We need a cover that holds a robot's battery in during falls and comes off by hand. Datum: top of the trunk floor, on the centre line; y rear, z up.

The cover closes against a panel at y 50. The pack, 35 mm wide and 27 mm high, lies 2 mm above the floor and ends at y 60. Its plug sits at x -29, z 19; the leads loop back to y 73 between there and x -7. A foam cushion, 20 x 25 x 4 mm, goes between cover and pack, squeezed to 3 mm.

The floor, 5 mm thick, has an opening 28 mm wide from y 46 to 68. The panel has an M3 insert at x 0, z 34.5. Its thumb screw is 20 mm long, threaded over the last 6 mm, with a 2.3 mm waist for an E-clip, and must stay with the cover.

A backward fall presses the pack out with 120 N. Keep clear of a switch from x 21 and of plugs above z 48. Four a year.

A hood with a lip below and one screw above needs no hinge and no tool. It is printed in ABS, standing on its back, so the hollow side faces up. The step at the top and the lip then hang 10 and 7.3 mm above the bed, and need support.

The lip, 20 x 4 x 3 mm, drops into the floor opening and bears on its rear edge at y 68. From the panel to that edge is 18 mm. With 18 mm from the hood's front to the lip's back too, a print slightly over size would not drop in, so the lip's back stands at y 67.7, which gives 0.3 mm of play. The squeezed cushion takes it up. The underside is open beneath the pack, so the hood can be lifted the 3 mm that frees the lip.

A solid block behind the cushion takes the pack's push. The cushion's centre is 15.5 mm above the floor, roughly midway between lip and screw, so the screw sees about 57 N of the 120 N. The cushion spreads the load to 120/500 = 0.24 MPa.

The hood is 25 mm deep to cover the looped leads, but steps in to y 65 at the top. From there the 20 mm screw reaches 5 mm into its insert. A slit in the screw boss holds the E-clip on the waist: the thread cannot pass it, so the undone screw stays in the hood.

The part in OpenSCAD (millimetres):

```openscad
// Battery door.
// A hood over the pack's end, its lead and its plug. A cushioned block holds the pack in, midway between the lip in the floor's opening and the thumb screw.
// Here z counts from the ground under the standing robot; the top of the trunk floor is at z 329.5.

$fn = 96;
eps = 0.01;

ANKLE_Z = 55;
SHANK = 120;
THIGH = 120;
KNEE_Z = ANKLE_Z + SHANK;
HIP_Z = KNEE_Z + THIGH;
WALL = 1.6;
THICK_WALL = 2;
CLEAR_3 = 3.4;
GAP = 0.3;
LEAD_IN = 0.4;
YOKE_TOP = 28.5;
BOSS_COLLAR = 1;
FLOOR_Z = HIP_Z + YOKE_TOP + BOSS_COLLAR;
FLOOR_T = 5;
FLOOR_TOP = FLOOR_Z + FLOOR_T;
CATCH_Y = 68;
BATTERY = [35, 106, 27];
BATTERY_FRONT = -46;
BATTERY_Z = FLOOR_TOP + THICK_WALL;
BATTERY_REAR = BATTERY_FRONT + BATTERY[1];
BATTERY_SIDE = 0.4;  // beside the pack
BATTERY_ROOM = 1;    // over it, where the pouch swells
HOLDER_HALF = BATTERY[0] / 2 + BATTERY_SIDE;
PANEL_Y = 50;
PANEL_W = 74;
PANEL_H = 38.5;
DOOR_SCREW = [0, FLOOR_TOP + 34.5];
DOOR_Y = 75;
DOOR_STEP = [65, FLOOR_TOP + 27.5];  // the thumb screw's knob lies on a step of the door
DOOR_BOSS = 11;
DOOR_LIP = [20, 4, 3];
CUSHION = [20, 25, 4];
CUSHION_FITTED = 3;
CUSHION_X = 7;
CLIP_D = 6;
CLIP_T = 0.6;
CLIP_Y = DOOR_STEP[0] - 4;

left = -PANEL_W / 2;
right = HOLDER_HALF + WALL;
low = FLOOR_TOP;
high = FLOOR_TOP + PANEL_H;
step_y = DOOR_STEP[0];
step_z = DOOR_STEP[1];
seat = BATTERY_REAR + CUSHION_FITTED;
block_left = CUSHION_X - CUSHION[0] / 2;

module block(xs, ys, zs) {
    translate([xs[0], ys[0], zs[0]])
        cube([xs[1] - xs[0], ys[1] - ys[0], zs[1] - zs[0]]);
}

// The outside, with its two upper edges rounded.
module body() {
    translate([0, DOOR_Y, 0])
        rotate([90, 0, 0])
            linear_extrude(DOOR_Y - PANEL_Y)
                hull() {
                    translate([left, low])
                        square([right - left, PANEL_H - THICK_WALL]);
                    for (x = [left + THICK_WALL, right - THICK_WALL])
                        translate([x, high - THICK_WALL])
                            circle(THICK_WALL);
                }
}

module hood() {
    difference() {
        body();
        block([left - eps, right + eps], [step_y, DOOR_Y + eps], [step_z, high + eps]);
        block([left + WALL, right - WALL], [PANEL_Y - eps, step_y - THICK_WALL], [low + WALL, high - WALL]);
        block([left + WALL, block_left], [PANEL_Y - eps, DOOR_Y - THICK_WALL], [low + WALL, step_z - WALL]);
        // open under the pack, so that the lip can be lifted out
        block([left + WALL, right - WALL], [PANEL_Y - eps, BATTERY_REAR + 1], [low - eps, low + WALL + eps]);
    }
}

// With play to the opening's rear edge, so that it drops in.
module lip() {
    rear = CATCH_Y - GAP;
    bottom = low - DOOR_LIP[2];
    translate([-DOOR_LIP[0] / 2, 0, 0])
        rotate([90, 0, 90])
            linear_extrude(DOOR_LIP[0])
                polygon([
                    [rear - DOOR_LIP[1], bottom],
                    [rear - 2 * LEAD_IN, bottom],
                    [rear, bottom + 2 * LEAD_IN],
                    [rear, low + eps],
                    [rear - DOOR_LIP[1], low + eps]
                ]);
}

module battery_door() {
    difference() {
        union() {
            hood();
            block([block_left, right], [seat, DOOR_Y], [low, step_z]);
            block([-DOOR_BOSS / 2, DOOR_BOSS / 2], [PANEL_Y, step_y], [BATTERY_Z + BATTERY[2] + BATTERY_ROOM, high]);
            lip();
        }
        // thumb screw
        translate([DOOR_SCREW[0], step_y + eps, DOOR_SCREW[1]])
            rotate([90, 0, 0])
                cylinder(d = CLEAR_3, h = step_y - PANEL_Y + 2 * eps);
        // slot for the clip
        block([-CLIP_D / 2 - GAP, CLIP_D / 2 + GAP], [CLIP_Y - GAP, CLIP_Y + CLIP_T + GAP], [DOOR_SCREW[1] - CLIP_D / 2 - GAP, high + eps]);
    }
}

battery_door();
```
